- Job: close the open end of an air cylinder, guide and seal its rod, and carry the whole unit on a machine plate.
- Datum: the joint face with the body, forward positive.
- Body: 64 mm square, corners on a 79 mm circle; bore 50 H8. An air passage opens into the bore from -7.5 mm rearward.
- Four M4 screws on a 48.5 mm square reach +6.7 mm.
- Piston stop: a urethane ring, 30 to 42 mm in diameter, must land on a flat face at -6.5 mm.
- Machine plate: four M6 screws on a 44.5 mm square, from the front.
- Bought parts to house: bush 20 x 23 x 15, rod seal 20 x 26 x 4, wiper 20 x 26 x 3.1/4.7, O-ring 47 x 1.5. Rod: 20 f7.
- Loads: 15 bar proof, 6.9 kN blows from the stop.
- Dusty workshop, -10 to 60 °C. Yearly need: 2,000.

The rod must run true to the bore, so spigot, bush seat and seal grooves are turned in one clamping. The outline is milled from 6061-T6 square bar and the block is anodised.

The rod's parts set the thickness. The bush starts inside the spigot and ends at a shoulder at +9 mm. Then come a 2 mm land, the 4.5 mm seal groove, a 1.8 mm land, the 3.2 mm wiper groove and a 1.5 mm lip: 22 mm in all.

The M6 and M4 holes lie almost back to back near the corners. With M6 threads 9 mm deep and M4 threads 8 mm deep, about 1.6 mm of metal remains between the drill points.

The spigot is 49.96 mm across and 6.5 mm long, which stops 1 mm short of the air passage. Its O-ring groove is 1.15 mm deep to the bore, squeezing the 1.5 mm cord by 23%.

The model, in OpenSCAD:

```openscad
// Front block.

$fn = 192;

BORE = 50;  // H8 as finished: it is honed oversize, hard anodised and polished
EDGE = 0.2;  // broken edges
RIM = 0.3;  // chamfers of the block's front face and of seats for rubber
LEAD = 0.5;  // chamfers of pilots and turned corners
POINT_ANGLE = 140;  // of the twist drills
SQUARE = 64;
CORNER_D = 79;
TIE_SQUARE = 48.5;
TIE_D = 4;
TIE_TAP_DRILL = 3.3;
// in the block
TIE_THREAD_L = 8;
TIE_DRILL_L = 9.2;
BLOCK_L = 22;
MOUNT_SQUARE = 44.5;
MOUNT_D = 6;
MOUNT_TAP_DRILL = 5;
MOUNT_THREAD_L = 9;
MOUNT_DRILL_L = 10.6;
// the middle of 50 f7, anodised
SPIGOT_D = BORE - 0.04;
SPIGOT_L = 6.5;
// 23% squeeze (11 to 30% at the limits), 77% fill
GLAND_DEPTH = 1.15;
GLAND_W = 2;
COVER_GLAND_Z = -4;
COVER_GLAND_D = BORE - 2 * GLAND_DEPTH;
BUSH_OD = 23;
BUSH_SHOULDER_Z = 9;
THROAT_D = 20.5;  // lands beside the rod seal
SEAL_GROOVE_D = 26;  // for rod seal and wiper
ROD_SEAL_Z = 11;
ROD_SEAL_GROOVE_W = 4.5;
WIPER_Z = 17.3;
WIPER_GROOVE_W = 3.2;
MOUTH_D = 22;
eps = 0.01;

function point_length(d) = d / 2 / tan(POINT_ANGLE / 2);

// The room of a countersunk blind tapped hole, from z = 0 downward.
module tapped_hole(d, thread_l, drill_d, drill_l) {
    rotate_extrude()
        polygon([
            [0, eps],
            [0, -drill_l - point_length(drill_d)],
            [drill_d / 2, -drill_l],
            [drill_d / 2, -thread_l],
            [d / 2, -thread_l],
            [d / 2, -EDGE],
            [d / 2 + EDGE + eps, eps]
        ]);
}

// The room of an outside groove with broken edges.
module groove(root_d, outer_d, z, width) {
    r = root_d / 2;
    top = outer_d / 2;
    rotate_extrude()
        polygon([
            [r, z],
            [top - EDGE, z],
            [top + EDGE, z - 2 * EDGE],
            [top + EDGE, z + width + 2 * EDGE],
            [top - EDGE, z + width],
            [r, z + width]
        ]);
}

// The block's section, with its sides moved inward by inset.
module outline(inset = 0) {
    intersection() {
        square(SQUARE - 2 * inset, center = true);
        circle(d = CORNER_D - 2 * inset);
    }
}

module body() {
    hull() {
        linear_extrude(BLOCK_L - RIM) outline(EDGE);
        translate([0, 0, EDGE]) linear_extrude(BLOCK_L - EDGE - RIM) outline();
        translate([0, 0, EDGE]) linear_extrude(BLOCK_L - EDGE) outline(RIM);
    }
}

// spigot and O-ring gland
module spigot() {
    difference() {
        rotate_extrude()
            polygon([
                [0, -SPIGOT_L],
                [SPIGOT_D / 2 - LEAD, -SPIGOT_L],
                [SPIGOT_D / 2, -SPIGOT_L + LEAD],
                [SPIGOT_D / 2, eps],
                [0, eps]
            ]);
        groove(COVER_GLAND_D, SPIGOT_D, COVER_GLAND_Z, GLAND_W);
    }
}

// the rod's way: bush seat, throat, rod seal groove, wiper groove, mouth
module rod_way() {
    rotate_extrude()
        polygon([
            [0, -SPIGOT_L - eps],
            [BUSH_OD / 2 + LEAD + eps, -SPIGOT_L - eps],
            [BUSH_OD / 2, -SPIGOT_L + LEAD],
            [BUSH_OD / 2, BUSH_SHOULDER_Z],
            [THROAT_D / 2, BUSH_SHOULDER_Z],
            [THROAT_D / 2, ROD_SEAL_Z],
            [SEAL_GROOVE_D / 2, ROD_SEAL_Z],
            [SEAL_GROOVE_D / 2, ROD_SEAL_Z + ROD_SEAL_GROOVE_W],
            [THROAT_D / 2, ROD_SEAL_Z + ROD_SEAL_GROOVE_W],
            [THROAT_D / 2, WIPER_Z],
            [SEAL_GROOVE_D / 2, WIPER_Z],
            [SEAL_GROOVE_D / 2, WIPER_Z + WIPER_GROOVE_W],
            [MOUTH_D / 2, WIPER_Z + WIPER_GROOVE_W],
            [MOUTH_D / 2, BLOCK_L - RIM],
            [MOUTH_D / 2 + RIM + eps, BLOCK_L + eps],
            [0, BLOCK_L + eps]
        ]);
}

difference() {
    union() {
        body();
        spigot();
    }
    rod_way();
    for (x = [-1, 1], y = [-1, 1]) {
        translate([x * MOUNT_SQUARE / 2, y * MOUNT_SQUARE / 2, BLOCK_L])
            tapped_hole(MOUNT_D, MOUNT_THREAD_L, MOUNT_TAP_DRILL, MOUNT_DRILL_L);
        translate([x * TIE_SQUARE / 2, y * TIE_SQUARE / 2, 0])
            rotate([180, 0, 0])
                tapped_hole(TIE_D, TIE_THREAD_L, TIE_TAP_DRILL, TIE_DRILL_L);
    }
}
```
